- Job: the visible top cover of a floor-scrubbing robot. Staff lift it off to reach the screws below.
- It lies on a flat roof that slopes 13°. Datum: the middle of the robot, measured along the slope.
- Roof outline: 308 wide, from 227.5 ahead to 153.3 aft. Radii are about 440 at the nose, 87 at the front corners, 1,150 at the flanks, 110 at the rear corners and 530 at the tail.
- Screen: 154 × 80, centred 115 ahead, face 2 above the roof.
- Lidar turret: vertical, 70 square in plan with 20 corners, centred 105.7 aft.
- Emergency stop button: collar 32 across, 89 right and 97 aft.
- Power button: rim 18.6 across and 4.5 high, 38 right and 10 ahead.
- Status window: 72 × 13 with round ends, 3.5 high, 10 left and 14 ahead.
- Four magnets, flush with the roof: 110 to each side, 150 ahead; 120 to each side, 55 aft. Each meets a steel washer, 10 × 1.
- Wiped with detergent; 3,000 a year.

The panel is a flat cover with five openings, seen from above all day. I mould it in polycarbonate in a polished tool and paint it gloss black. An emergency stop needs a yellow background, which gloss black can't give, so I have a yellow ring, 60 mm across, screen-printed round its hole. The ink is a two-part one, to bear the detergent, and goes over a white base, so that the black doesn't dull it.

It is 3 mm thick, so the status window stands 0.5 mm proud and the power button's rim 1.5 mm. The screen would lie 1 mm deep; a recess of 0.5 mm round it, 181 × 102 mm, halves that step.

The turret stands 13° off the panel's normal. Its opening is therefore longer than wide, 73.9 × 71 mm, and clears it by at least 0.3 mm. The stop button gets a 35 mm hole, the power button 19.6 mm, and the status window 0.15 mm all round.

Four pockets underneath, 10.2 mm across and 1 mm deep, take the washers flush, so the panel lies flat on the roof. The front edge overhangs the roof by 3.3 mm, and the upper rim is rounded to 1.5 mm.

Fingers lift the panel off its four magnets by this front lip. With the edge 3 mm farther back, the lip would be 0.3 mm and they would find no hold, for no gap round the openings takes a fingertip.

The model, in build123d, where the printed ring is only a comment:

```python
"""Top panel. The origin lies in its upper face, 3 above the roof; the robot faces -y."""

import math
from collections import namedtuple
from build123d import *

CUT = Mode.SUBTRACT
SIDES = (-1, 1)  # right, left
UP = (0, 0, 1)
Plan = namedtuple("Plan", "half front rear front_r rear_r flank_r nose_r tail_r widest")
CROWN = Plan(154, -221, 150, 87, 110, 1150, 440, 530, 26)
SLOPE = 13
PANEL_T = 3
SCREEN_Y, SCREEN_W, SCREEN_H = -115, 154, 80
STOP_AT, BUTTON_AT, STATUS_AT = (-89, 97), (-38, -10), (10, -14)
STATUS_L, STATUS_W = 72, 13
TURRET_Y = 103
TURRET_W = 70
MAGNET_D = 10
TOP_MAGNETS = [(110, -150), (120, 55)]
KEEPER_T = 1


def rod(at, way, d, length, mode=Mode.ADD, draft=0):
    """A cylinder from a point; with draft it narrows as it goes."""
    plane, tip = Plane(at, z_dir=way), d / 2 - length * math.tan(math.radians(draft))
    add(Solid.make_cone(d / 2, tip, length, plane) if draft else Solid.make_cylinder(d / 2, length, plane), mode=mode)


def figure(points, r=0):
    """A polygon in the xy plane with rounded corners; a third number is that corner's own radius."""
    face = Face(Wire.make_polygon([p[:2] for p in points]))
    for p in points:
        if radius := p[2] if len(p) > 2 else r:
            face = face.fillet_2d(radius, [face.vertices().sort_by_distance((*p[:2], 0))[0]])
    return face if face.normal_at().Z > 0 else -face


def oblong(w, h, r, at=(0, 0)):
    return figure([(at[0] + i * w / 2, at[1] + j * h / 2) for i, j in ((-1, -1), (1, -1), (1, 1), (-1, 1))], r)


def upright(face, z0, z1, mode=Mode.ADD, draft=0):
    """Extrudes an (x, y) figure from z0 to z1; with draft it narrows as it goes."""
    extrude(Pos(0, 0, z0) * (face if z1 > z0 else -face), abs(z1 - z0), taper=draft, mode=mode)


def both(*points):
    """Each point on the right side, then on the left."""
    return [(s * p[0], *p[1:]) for s in SIDES for p in points]


def polar(r, degrees, at=(0, 0)):
    return at[0] + r * math.cos(math.radians(degrees)), at[1] + r * math.sin(math.radians(degrees))


def plan_arcs(plan):
    """Centre, radius, first and last angle of each arc of a plan, anticlockwise from the nose."""
    flank, nose, tail = Vector(plan.half - plan.flank_r, plan.widest), Vector(0, plan.front + plan.nose_r), Vector(0, plan.rear - plan.tail_r)

    def corner(end, end_r, r, side):
        d, u = (end - flank).length, (end - flank).normalized()
        a = ((plan.flank_r - r) ** 2 - (end_r - r) ** 2 + d * d) / (2 * d)
        return flank + u * a + Vector(-u.Y, u.X) * side * math.sqrt((plan.flank_r - r) ** 2 - a * a)

    fore, aft = corner(nose, plan.nose_r, plan.front_r, -1), corner(tail, plan.tail_r, plan.rear_r, 1)
    a, b, c, d = (math.degrees(math.atan2(v.Y, v.X)) for v in (fore - nose, fore - flank, aft - flank, aft - tail))
    left = [((fore.X, fore.Y), plan.front_r, a, b), ((flank.X, flank.Y), plan.flank_r, b, c), ((aft.X, aft.Y), plan.rear_r, c, d)]
    right = [((-x, y), r, 180 - last, 180 - first) for (x, y), r, first, last in left[::-1]]
    return [((0, nose.Y), plan.nose_r, -180 - a, a), *left, ((0, tail.Y), plan.tail_r, d, 180 - d), *right]


def outline(plan, inset=0):
    return Face(Wire([Edge.make_three_point_arc(*(polar(r - inset, t, at) for t in (a, (a + b) / 2, b))) for at, r, a, b in plan_arcs(plan)]))


stretch = 1 / math.cos(math.radians(SLOPE))
with BuildPart() as part:
    # in front it overhangs the roof by 3.3, a lip for fingers to lift it by
    upright(outline(CROWN._replace(front=CROWN.front * stretch - 4, rear=CROWN.rear * stretch)), -PANEL_T, 0)
    fillet(part.edges().group_by(Axis.Z)[-1], 1.5)
    with BuildSketch():
        with Locations((0, SCREEN_Y)):
            RectangleRounded(SCREEN_W + 0.6, SCREEN_H + 0.6, 1)
        with Locations((0, TURRET_Y * stretch)):
            RectangleRounded(TURRET_W + 1, (TURRET_W + 2) * stretch, 20)
        with Locations(STOP_AT):  # a yellow ring, 60 across, is printed round this hole
            Circle(17.5)
        with Locations(BUTTON_AT):
            Circle(9.8)
        with Locations(STATUS_AT):
            SlotOverall(STATUS_L + 0.3, STATUS_W + 0.3)
    extrude(amount=-PANEL_T, mode=CUT)
    upright(oblong(SCREEN_W + 27, SCREEN_H + 22, 4, (0, SCREEN_Y)), 0, -0.5, CUT)
    for x, y in both(*TOP_MAGNETS):  # pockets for the steel washers that meet the magnets
        rod((x, y, -PANEL_T), UP, MAGNET_D + 0.2, KEEPER_T, CUT)

result = part.part
```
